This part carries a small servo's gears above it, and the motor and position sensor below. Heights are in mm from its underside, y from the case's middle.

- Case: 20.5 × 40.5; 2 mm screws pass at ±7.75, ±17.75. The shell below has a rim 0.8 thick round a rebate 1.7 deep. The cover's 1.3 mm wall stands on this part at 1.5, over a 0.6 mm seal, and two 1.4 mm screws from the cover bite in this part at ±7.9, 3.7.
- At y −10: motor face at 0, nose 5 across, M1.6 screws at x ±5.5, pinion 3.84 across reaching 4.4. Above it a 2 mm pin starts at 6.9 and loads this part with about 50 N, inside a gear hollowed to 6.8 across between 4.7 and 9.4.
- At y −1: a 5 mm bush, top at 3.3, and a wheel of 7.7 radius between 3.35 and 4.35, which meshes with the pinion and goes in sideways.
- At y 10: a bearing of 6 bore between 4.7 and 7.7, taking 390 N; under it the sensor, whose 3 mm shaft passes through; its face is at −1.5, its nose 5 across and 2.5 long, its 1.7 mm screws at x ±6.

Greased, up to 80 °C. 20,000 yearly.

Everything here must sit true to everything else, so one PA6-GF30 moulding holds all the seats.

The pinion and the upper pin share an axis. A tower 6.2 mm across stands over the pinion and grips the pin 2.4 mm deep in its top, 9.3 mm up, just inside the hollow gear. One side is cut away from 1.15 mm off the axis, and the wheel enters there. The tower's roof is 4.2 mm across and the bore below it 4.5 mm, so the two mould halves form this window without a slide.

The bearing slips on to a 5.98 mm boss with a 3.2 mm bore for the sensor's shaft. At its foot, 390 N × 1.5 mm gives about 30 MPa. The foot below is 7.4 mm across, with a flat 3.1 mm from the axis that the wheel passes by 0.2 mm. Ribs brace it sideways.

The floor is hollowed from below to 1.5 mm and ribbed, which keeps the sections even.

CAD program (CadQuery, mm):

```python
"""Gear deck."""

import math
import cadquery as cq

CASE_W = 20.5
CASE_L = 40.5
CASE_R = 2.5
WALL = 1.3
DRAFT, SEAT_DRAFT = 1, 0.6
LEAD_IN = 0.3
SLIP = 0.05  # play a side at spigots and lips
DECK_BAND = 1.5
CORNER_X, CORNER_Y = CASE_W / 2 - CASE_R, CASE_L / 2 - CASE_R
CORNERS = [(sx * CORNER_X, sy * CORNER_Y) for sy in (-1, 1) for sx in (-1, 1)]
CASE_SCREW_CLEAR = 2.2


def stage(pinion_teeth, wheel_teeth, module):
    """The teeth and module of a pinion and its wheel."""
    return (pinion_teeth, module), (wheel_teeth, module)


MOTOR_PINION, FIRST_WHEEL = stage(10, 50, 0.3)  # module 0.3 is the finest hob
THIRD_PINION, OUTPUT_GEAR = stage(11, 33, 0.5)


def pitch_r(gear):
    teeth, module = gear
    return teeth * module / 2


OUTPUT_Y = 10
CENTRE_Y = OUTPUT_Y - pitch_r(OUTPUT_GEAR) - pitch_r(THIRD_PINION)
MOTOR_Y = CENTRE_Y - pitch_r(FIRST_WHEEL) - pitch_r(MOTOR_PINION)
PIN_D = 2
TOWER_PRESS = 0.02
BUSH_SEAT = 5
BUSH_L = 2.5
BUSH_PROUD = 0.3
END_PLAY = 0.1
BEARING_BORE, BEARING_WIDTH = 6, 3  # MR126, open, static rating 295 N; at stall the gear mesh alone puts 265 N on it, and a load at the inner hole of the servo's arm brings that to as much as 390 N, 1.3 times the rating; this may dent the races slightly, but handbooks allow up to twice the rating where there are no shocks and quiet running doesn't matter
DECK_JOURNAL_D = BEARING_BORE - 0.02
DECK_FLOOR, DECK_WALL = 3, 1.5
ROOM_CORNER, ROOM_R = 5.3, 2.5  # the gear room is an octagon, so that the seal passes inside the screws
LIP_T, END_LIP_L, DECK_LIP_H, DECK_LIP_L = 0.9, 9, 1.5, 29
TOWER_D, TOWER_H, TOWER_BORE, TOWER_ROOM, TOWER_FLAT, ROOF_D = 6.2, 6, 4.5, 2.1, 1.15, 4.2
COLLAR_D, COLLAR_H, TOWER_PIN_DEPTH = 3.6, 0.3, 2.4
BOSS_FOOT_D, BOSS_FOOT_FLAT, BOSS_FOOT_H, BOSS_BORE, BRACE_H = 7.4, 3.1, 1.7, 3.2, 1.3
BUSH_BOSS_D, PILOT_BOSS_D, POT_BOSS_D, POT_DROP = 7.6, 7.4, 3.6, 1.5
DECK_SCREW_BOSS_D, MOTOR_BOSS_D, MOTOR_WELL_D, MOTOR_WELL_DEPTH = 3, 5.4, 3.5, 1.4
TOP_SCREW_X = 7.9
TOP_SCREW_Y = 3.7
TOP_SCREWS = [(-TOP_SCREW_X, TOP_SCREW_Y), (TOP_SCREW_X, TOP_SCREW_Y)]
TOP_SCREW_CLEAR = 1.6
TOP_SCREW_PILOT = 1.1
INNER_RIB = 0.9
SCREW_BOSS_D = 3.4
RIM = 0.8
MOTOR_NOSE_D = 5
MOTOR_NOSE_L = 1.5
MOTOR_SCREW_X = 5.5
MOTOR_SCREW_CLEAR = 1.7
MOTOR_SCREWS = [(-MOTOR_SCREW_X, 0), (MOTOR_SCREW_X, 0)]  # they draw the motor against the deck, and clock its pins to half a degree
POT_BUSH_D = 5
POT_BUSH_H = 2.5
POT_EAR_X = 6
POT_EAR_T = 0.8
POT_SCREW_L = 5
POT_SCREW_PILOT = 1.35


def level(z):
    return cq.Workplane("XY", origin=(0, 0, z))


def room_outline(grow=0):
    """The gear room's octagon, grown all round."""
    return (
        cq.Sketch()
        .rect(CASE_W - 2 * (WALL - grow), CASE_L - 2 * (WALL - grow))
        .vertices()
        .chamfer(ROOM_CORNER + grow * (2 - math.sqrt(2)))
        .reset()
        .vertices()
        .fillet(ROOM_R + grow)
        .reset()
    )


def lips(z, height, length):
    """Straight lips that locate in the shell's rebate, at both sides and both ends, hanging down."""
    inset = RIM + SLIP + LIP_T / 2
    side_x, end_y = CASE_W / 2 - inset, CASE_L / 2 - inset
    return (
        level(z)
        .pushPoints([(-side_x, 0), (side_x, 0)])
        .rect(LIP_T, length)
        .pushPoints([(0, -end_y), (0, end_y)])
        .rect(END_LIP_L, LIP_T)
        .extrude(-height)
        .faces("<Z")
        .edges()
        .filter(lambda edge: edge.Length() > 2 * LIP_T)
        .chamfer(LEAD_IN)
    )


def tower_window():
    """The side of the tower that stands open to the first wheel."""
    flat_y = MOTOR_Y + TOWER_FLAT
    roof_x = math.sqrt((ROOF_D / 2) ** 2 - TOWER_FLAT**2)
    return (
        level(DECK_FLOOR)
        .moveTo(-TOWER_D / 2, flat_y)
        .lineTo(-roof_x, flat_y)
        .threePointArc((0, MOTOR_Y + ROOF_D / 2), (roof_x, flat_y))
        .lineTo(TOWER_D / 2, flat_y)
        .lineTo(TOWER_D / 2, flat_y + TOWER_D / 2)
        .lineTo(-TOWER_D / 2, flat_y + TOWER_D / 2)
        .close()
    )


def turned(y, *profile):
    """A solid turned about the upright axis at y, from (radius, z) points, lowest first."""
    return (
        cq.Workplane("XZ", origin=(0, y, 0))
        .polyline([(0, profile[0][1]), *profile, (0, profile[-1][1])])
        .close()
        .revolve(360, (0, 0, 0), (0, 1, 0))
    )


def spigot_bore(y, z, top, bore_d, spigot_d, spigot_h):
    """A drafted bore up to the given top, with a seat for a spigot at its mouth."""
    seat_r, step = spigot_d / 2 + SLIP / 2, z + spigot_h
    return turned(
        y,
        (spigot_d / 2 + LEAD_IN, z),
        (seat_r, z + LEAD_IN),
        (seat_r, step),
        (bore_d / 2 + (top - step) * math.tan(math.radians(SEAT_DRAFT)), step),
        (bore_d / 2, top),
    )


ceiling, bush_z = DECK_FLOOR - DECK_WALL, DECK_FLOOR + BUSH_PROUD - BUSH_L
tower_top, journal = DECK_FLOOR + TOWER_H + COLLAR_H, DECK_JOURNAL_D / 2
motor_screws = [(x, MOTOR_Y + y) for x, y in MOTOR_SCREWS]
ears = [(-POT_EAR_X, OUTPUT_Y), (POT_EAR_X, OUTPUT_Y)]

# Band, and the raised floor that locates the cover and carries the seal
raised_floor = (
    level(DECK_BAND)
    .placeSketch(room_outline(-SLIP))
    .extrude(DECK_FLOOR - DECK_BAND)
    .faces(">Z")
    .edges()
    .chamfer(LEAD_IN)
)
deck = (
    level(0)
    .rect(CASE_W, CASE_L)
    .extrude(DECK_BAND)
    .edges("|Z")
    .fillet(CASE_R)
    .union(raised_floor)
    .cut(level(0).placeSketch(room_outline(-DECK_WALL)).extrude(ceiling, taper=DRAFT))
    .union(lips(0, DECK_LIP_H, DECK_LIP_L))
)

# Underneath: the motor's pilot and screw bosses, pin boss and ribs, then the potentiometer's seat
underside = (
    level(0)
    .moveTo(0, MOTOR_Y)
    .circle(PILOT_BOSS_D / 2)
    .extrude(ceiling)
    .pushPoints(motor_screws)
    .circle(MOTOR_BOSS_D / 2)
    .extrude(ceiling)
    .moveTo(0, CENTRE_Y)
    .circle(BUSH_BOSS_D / 2)
    .extrude(ceiling)
    .moveTo(0, CENTRE_Y)
    .rect(CASE_W - 2 * WALL, INNER_RIB)
    .extrude(ceiling)
    .moveTo(0, 0)
    .rect(INNER_RIB, CASE_L - 2 * WALL)
    .extrude(ceiling)
    .pushPoints(TOP_SCREWS)
    .circle(SCREW_BOSS_D / 2)
    .extrude(ceiling)
)
pot_seat = (
    level(-POT_DROP)
    .moveTo(0, OUTPUT_Y)
    .circle(PILOT_BOSS_D / 2)
    .extrude(ceiling + POT_DROP)
    .moveTo(0, OUTPUT_Y)
    .rect(2 * POT_EAR_X, 2 * INNER_RIB)
    .extrude(ceiling + POT_DROP)
    .pushPoints(ears)
    .circle(POT_BOSS_D / 2)
    .extrude(ceiling + POT_DROP)
)
deck = (
    deck.union(underside)
    .union(level(0).pushPoints(TOP_SCREWS).circle(DECK_SCREW_BOSS_D / 2).extrude(-DECK_LIP_H))
    .union(pot_seat)
)

# Tower over the motor pinion, with the second gear's pin on top
socket_r = (PIN_D - TOWER_PRESS) / 2
deck = (
    deck.union(level(DECK_FLOOR).moveTo(0, MOTOR_Y).circle(TOWER_D / 2).extrude(TOWER_H, taper=DRAFT))
    .cut(tower_window().extrude(TOWER_H, taper=-SEAT_DRAFT))
    .union(level(tower_top).moveTo(0, MOTOR_Y).circle(COLLAR_D / 2).extrude(-COLLAR_H))
    .cut(
        turned(
            MOTOR_Y,
            (socket_r, tower_top - TOWER_PIN_DEPTH),
            (socket_r, tower_top - LEAD_IN),
            (socket_r + LEAD_IN / 2, tower_top),
        )
    )
    .cut(spigot_bore(MOTOR_Y, 0, DECK_FLOOR + TOWER_ROOM, TOWER_BORE, MOTOR_NOSE_D, MOTOR_NOSE_L + 2 * END_PLAY))
)

# Boss for the lower bearing, bored for the potentiometer and braced against the mesh by its screws' bosses
brace = (
    level(DECK_FLOOR)
    .moveTo(0, OUTPUT_Y)
    .rect(2 * POT_EAR_X, DECK_WALL)
    .extrude(BRACE_H)
    .pushPoints(ears)
    .circle(POT_BOSS_D / 2)
    .extrude(BRACE_H)
)
foot_x = math.sqrt((BOSS_FOOT_D / 2) ** 2 - BOSS_FOOT_FLAT**2)
foot = (
    level(DECK_FLOOR)
    .moveTo(foot_x, OUTPUT_Y - BOSS_FOOT_FLAT)
    .threePointArc((0, OUTPUT_Y + BOSS_FOOT_D / 2), (-foot_x, OUTPUT_Y - BOSS_FOOT_FLAT))
    .close()  # the first wheel passes its flat
    .extrude(BOSS_FOOT_H)
)
boss_top = DECK_FLOOR + BOSS_FOOT_H + BEARING_WIDTH
deck = (
    deck.union(brace)
    .union(foot)
    .union(
        turned(
            OUTPUT_Y,
            (journal, boss_top - BEARING_WIDTH),
            (journal, boss_top - LEAD_IN),
            (journal - LEAD_IN / 2, boss_top),
        )
    )
    .cut(spigot_bore(OUTPUT_Y, -POT_DROP, boss_top, BOSS_BORE, POT_BUSH_D, POT_BUSH_H + 2 * END_PLAY))
)

# Seat of the centre pin's bush
deck = deck.cut(
    turned(
        CENTRE_Y,
        (BUSH_SEAT / 2, bush_z),
        (BUSH_SEAT / 2, DECK_FLOOR - LEAD_IN),
        (BUSH_SEAT / 2 + LEAD_IN, DECK_FLOOR),
    )
)

# Screw holes
deck = (
    deck.cut(level(0).pushPoints(CORNERS).circle(CASE_SCREW_CLEAR / 2).extrude(DECK_BAND))
    .copyWorkplane(level(DECK_FLOOR))
    .pushPoints(motor_screws)
    .cboreHole(MOTOR_SCREW_CLEAR, MOTOR_WELL_D, MOTOR_WELL_DEPTH)
)

# The top screws pass the raised floor in notches, and bite in the full width of the band
notch_x = TOP_SCREW_X + TOP_SCREW_CLEAR / 2
notches = (
    level(DECK_BAND)
    .pushPoints([(-notch_x, TOP_SCREW_Y), (notch_x, TOP_SCREW_Y)])
    .slot2D(2 * TOP_SCREW_CLEAR, TOP_SCREW_CLEAR)
    .extrude(DECK_FLOOR - DECK_BAND)
)
deck = (
    deck.cut(notches)
    .copyWorkplane(level(DECK_BAND))
    .pushPoints(TOP_SCREWS)
    .hole(TOP_SCREW_PILOT)
    .cut(level(-POT_DROP).pushPoints(ears).circle(POT_SCREW_PILOT / 2).extrude(POT_SCREW_L - POT_EAR_T + 0.5))
)

result = deck
```
